Electrics sit in a column beside the warm left wall of a vacuum oven. This part carries them, keeps the wall's heat off them and takes away the relay's own. y runs back from the cabinet's front, z up from the bench, depth outwards from the wall.

- Wall: M4 threads at y 158 and 462, z 170 and 290.
- Relay: centre y 320, z 285, two M4 screws 47.6 mm apart, upright; sheds about 6 W.
- Power supply: y 235, z 290, two M3 screws 39 mm apart, upright.
- Terminal block: y 400, z 195, two M3 screws 66 mm apart, upright.
- Units stand up to 28 mm high; the column's side cover is 124 mm from the wall.
- Gas tubes run front to back through the column: 10 mm tube 38 mm from the wall and 6 mm tube 84 mm from it, both at z 375, and the gauge's 6 mm tube 58 mm from it at z 322. Two thin capillaries lie along the wall at z 141 and 147, up to 4 mm out.
- Wiring must be tied down, mains low and signals high.
- Air moves only by convection.
- 400 a year. The whole set should go in and out as one.

Aluminium spreads the relay's 6 W, so one sheet serves as heat shield, carrier and heat sink. It is 5052, 2 mm thick, laser cut and bent.

The section is a hat: two 20 mm feet on the wall and a flat face that stands off it, leaving 16 mm of air. Top and bottom are open, so warm air rises behind the face and draws cool air in. The face is 280 × 210 mm. With about 0.12 m² over both sides and 4.5 W/m²K, as bare aluminium gives in still air, 6 W warms it by only some 11 K.

All three units fit on the face side by side, and about 78 mm remains in front of the tallest for wiring, except at its top edge, where the gauge tube passes 9 mm in front. The set comes out under that tube: 5 mm off the wall, 50 mm down, then out. Pairs of 5 mm holes take cable ties in two rows, at z 195 for mains and z 348 for signals. Four 5 mm holes in the feet give the M4 screws 1 mm of play.

CAD program (build123d, mm):

```python
"""Partition."""

from itertools import pairwise
from build123d import *

CUT = Mode.SUBTRACT
LEFT = (-1, 0, 0)
THICK = 2
CLEAR = 5
PARTITION_X, PARTITION_Y, PARTITION_Z, PARTITION_FOOT = -18, (170, 450), (155, 365), 20
PARTITION_SCREWS = [(y, z) for y in (PARTITION_Y[0] - 12, PARTITION_Y[1] + 12) for z in (170, 290)]
SUPPLY, RELAY, STRIP = (235, 290), (320, 285), (400, 195)
SUPPLY_HOLES, RELAY_HOLES, STRIP_HOLES = (-19.5, 19.5), (-23.8, 23.8), (-33, 33)
TIES = {"m1": (215, 195), "m2": (320, 195), "s1": (190, 348), "s2": (300, 348), "s3": (430, 348)}  # mains low, signals high


def facing(way, x, y, z):
    """A place whose z axis points that way; on a wall its y axis points up."""
    return Plane((x, y, z), x_dir=(1, 0, 0) if way[2] else (-way[1], way[0], 0), z_dir=way).location


def pierce(d, way, points):
    with Locations(*[facing(way, *p) for p in points]):
        Cylinder(d / 2, 7, mode=CUT)


def folded(axis, points, t, start, end, r=None):
    """Sheet bent along an axis: the points trace one face, and the metal lies to their left."""
    plane, way = {"X": (Plane.YZ, 1), "Y": (Plane.XZ, -1), "Z": (Plane.XY, 1)}[axis]
    near, r = [Vector(p) for p in points], r or t
    left = [(b - a).normalized().rotate(Axis.Z, 90) * t for a, b in pairwise(near)]
    far = [p + (a + b) / (1 + a.dot(b) / t ** 2) for p, a, b in zip(near, [Vector(), *left], [*left, Vector()])]
    with BuildPart() as strip:
        with BuildSketch(plane.offset(way * start)) as section:
            Polygon(*near, *far[::-1], align=None)
            for p, q, (a, b) in zip(near[1:], far[1:], pairwise(left)):
                outer, inner = (p, q) if a.cross(b).Z > 0 else (q, p)
                fillet(section.vertices().sort_by_distance(inner)[0], r)
                fillet(section.vertices().sort_by_distance(outer)[0], r + t)
        extrude(amount=way * (end - start))
    add(strip.part)


(a, b), x = PARTITION_Y, PARTITION_X + THICK
with BuildPart() as partition:
    folded("Z", [(0, a - PARTITION_FOOT), (0, a), (x, a), (x, b), (0, b), (0, b + PARTITION_FOOT)], THICK, *PARTITION_Z)
    pierce(CLEAR, LEFT, [(0, *p) for p in PARTITION_SCREWS])
    for (y, z), holes, d in ((SUPPLY, SUPPLY_HOLES, 3.4), (RELAY, RELAY_HOLES, 4.5), (STRIP, STRIP_HOLES, 3.4)):
        pierce(d, LEFT, [(x, y, z + v) for v in holes])
    pierce(5, LEFT, [(x, y, z + v) for y, z in TIES.values() for v in (-5, 5)])

result = partition.part
```
